This post stands in a sink's middle hole (32 mm or more). It mixes hot and cold water, carries a swivel spout and houses a spray diverter. Heights are from the sink's top.

- Copper tubes, 8 mm outside, 6 mm bore, arrive left and right at 6.1, ending 11.5 mm from the axis.
- Deck cover: roof from 11 to 13, hole 28 mm; ribs 28.3 mm apart, front and back, stop the post turning. An M27 x 1 nut clamps the roof, up to 23.
- Bottom plate, under the post's base: from 0.2 to 1.2, hole 21 mm.
- Spout hub: 25 mm bore from 24 to 55.5, open to the arm between 32 and 45, fed at any angle. Seals: 20 x 2.5 O-rings.
- Cap: seats at 56, M16 x 1 plug 10 mm long, O-ring in a 17 mm bore.
- Diverter: 14.7 mm collar on a ledge at 30, O-ring in a 12.7 mm bore below; 10 mm piston working from -0.5 to 4.5.
- Spray hose below: 1/4-18 NPSM.
- 8.6 bar, 71 °C, 12.1 N·m tilting moment.
- 50,000 a year.

Everything here is round about one axis except the tubes and the ribs, so I hot forge a CW617N brass blank, turn it from both ends and cross drill it.

The base is 31 mm across with flats at 28 mm, which leaves 0.3 mm of play between the cover's ribs. Its shoulder at 11 carries the roof. Sockets of 8.1 mm take the tubes with a brazing gap.

The O-ring grooves sit at 29 and 50, clear of the hub's opening. Both are 20.7 mm across and their rings seal in the same 25 mm bore, so pressure does not lift the spout. Between them a 12 mm wide waist, fed by a 6 mm cross hole at 39, supplies the arm at any angle.

The bores step down from the top: 17, M16, 15, 12.7 and 10 mm, so the diverter drops in from above. 

At the cross hole the waist's section modulus is about 385 mm³, so the full moment makes 12,100 / 385 = 31 MPa.

CAD program (CadQuery, mm):

```python
"""Centre post."""

from math import radians, tan
import cadquery as cq

OUTLET_D = 13.3
NECK_D, PLUG_D, FINE_PITCH = 27, 16, 1  # M27x1 on the neck, M16x1 for the cap's plug
GAP = 0.5
LEAD = 0.6
PIPE_LEAD = 1
RAMP, FLARE = 1.4, 1  # an O-ring's 20 degree lead-in (ISO 3601-2): its length, and what it adds to the bore
COVER_H = 13
SKIRT_H = 10
COVER_WALL = 2
BASE_D, BASE_AF, BASE_Z, SHOULDER_Z = 31, 28, 1.2, COVER_H - COVER_WALL
TUBE_D = 8
TUBE_Z = (BASE_Z + SHOULDER_Z) / 2
SOCKET_X = 11.5
BRAZE_GAP = 0.1
WAY_D = 6
SOCKET_D = TUBE_D + BRAZE_GAP
HUB_H = 31.5
RING_H = 1
END_PLAY = 0.5
HUB_Z = COVER_H + SKIRT_H + RING_H
HUB_BORE = 25
POST_D, POST_Z, NECK_Z, PLUG_L = HUB_BORE - 0.06, HUB_Z + HUB_H + END_PLAY, 22, 10
CAP_BORE, CAP_BORE_Z, PLUG_BORE, PLUG_THREAD_Z = 17, POST_Z - 4, PLUG_D - FINE_PITCH, POST_Z - PLUG_L - 2 * FINE_PITCH
GROOVE_D, GROOVE_W, GROOVES_Z, WAIST_W, WAIST_Z = 20.7, 3.3, (29, 50), 12, 39  # the hub squeezes the stretched 2.5 cords by 12%
PISTON_D = 10
BARREL_Z = -1.5
LEDGE_Z = 30
STUB_D, STUB_Z, OUTLET_Z, OUTLET_BORE = 20, -2, -11, 7
SPIGOT_L = 5
DIVERTER_BORE, DIVERTER_BORE_Z = 12.7, LEDGE_Z - SPIGOT_L - GAP


def turned(*corners):
    """Revolves a half section of (diameter, height) corners about z."""
    section = cq.Workplane("XZ").polyline([(d / 2, z) for d, z in corners]).close()
    return section.revolve(360, (0, 0), (0, 1))


def drill_point(d):
    """The height of a 118 degree drill point that is d across."""
    return d / 2 / tan(radians(59))


post = turned(
    (0, OUTLET_Z),
    (OUTLET_D - 2 * PIPE_LEAD, OUTLET_Z),
    (OUTLET_D, OUTLET_Z + PIPE_LEAD),
    (OUTLET_D, STUB_Z),
    (STUB_D, STUB_Z),
    (STUB_D, BASE_Z),
    (BASE_D, BASE_Z),
    (BASE_D, SHOULDER_Z),
    (NECK_D, SHOULDER_Z),
    (NECK_D, NECK_Z - LEAD),
    (NECK_D - 2 * LEAD, NECK_Z),
    (POST_D, NECK_Z),
    (POST_D, POST_Z - LEAD),
    (POST_D - 2 * LEAD, POST_Z),
    (0, POST_Z),
)

# The base takes the two copper tubes. Its two flats lie between ribs of the cover.
post = post.intersect(cq.Workplane("XY").box(2 * BASE_D, BASE_AF, 4 * POST_Z))

# two O-ring grooves; the waist between them feeds the spout at any angle
grooves = (
    cq.Workplane("XZ")
    .pushPoints([(GROOVE_D / 2, z) for z in GROOVES_Z])
    .rect(POST_D, GROOVE_W, centered=(False, True))
    .pushPoints([(GROOVE_D / 2, WAIST_Z)])
    .rect(POST_D, WAIST_W, centered=(False, True))
    .revolve(360, (0, 0), (0, 1))
)
post = post.cut(grooves)

# the stepped bore, with a lead-in for each O-ring
bore = turned(
    (0, OUTLET_Z),
    (OUTLET_BORE, OUTLET_Z),
    (OUTLET_BORE, BARREL_Z - drill_point(PISTON_D - OUTLET_BORE)),
    (PISTON_D, BARREL_Z),
    (PISTON_D, DIVERTER_BORE_Z),
    (DIVERTER_BORE, DIVERTER_BORE_Z),
    (DIVERTER_BORE, LEDGE_Z - RAMP),
    (DIVERTER_BORE + FLARE, LEDGE_Z),
    (PLUG_BORE, LEDGE_Z),
    (PLUG_BORE, PLUG_THREAD_Z),
    (PLUG_D, PLUG_THREAD_Z),
    (PLUG_D, CAP_BORE_Z),
    (CAP_BORE, CAP_BORE_Z),
    (CAP_BORE, POST_Z - RAMP),
    (CAP_BORE + FLARE, POST_Z),
    (0, POST_Z),
)
post = post.cut(bore)

ways = (
    cq.Workplane("YZ")
    .pushPoints([(0, TUBE_Z), (0, WAIST_Z)])
    .circle(WAY_D / 2)
    .extrude(BASE_D, both=True)
)
post = post.cut(ways)

# blind tube sockets that end in a drill point
socket = (
    cq.Workplane("XZ", origin=(0, 0, TUBE_Z))
    .polyline([
        (BASE_D / 2, 0),
        (BASE_D / 2, SOCKET_D / 2),
        (SOCKET_X, SOCKET_D / 2),
        (SOCKET_X - drill_point(SOCKET_D), 0),
    ])
    .close()
    .revolve(360, (0, 0), (1, 0))
)
post = post.cut(socket).cut(socket.mirror("YZ"))

result = post
```
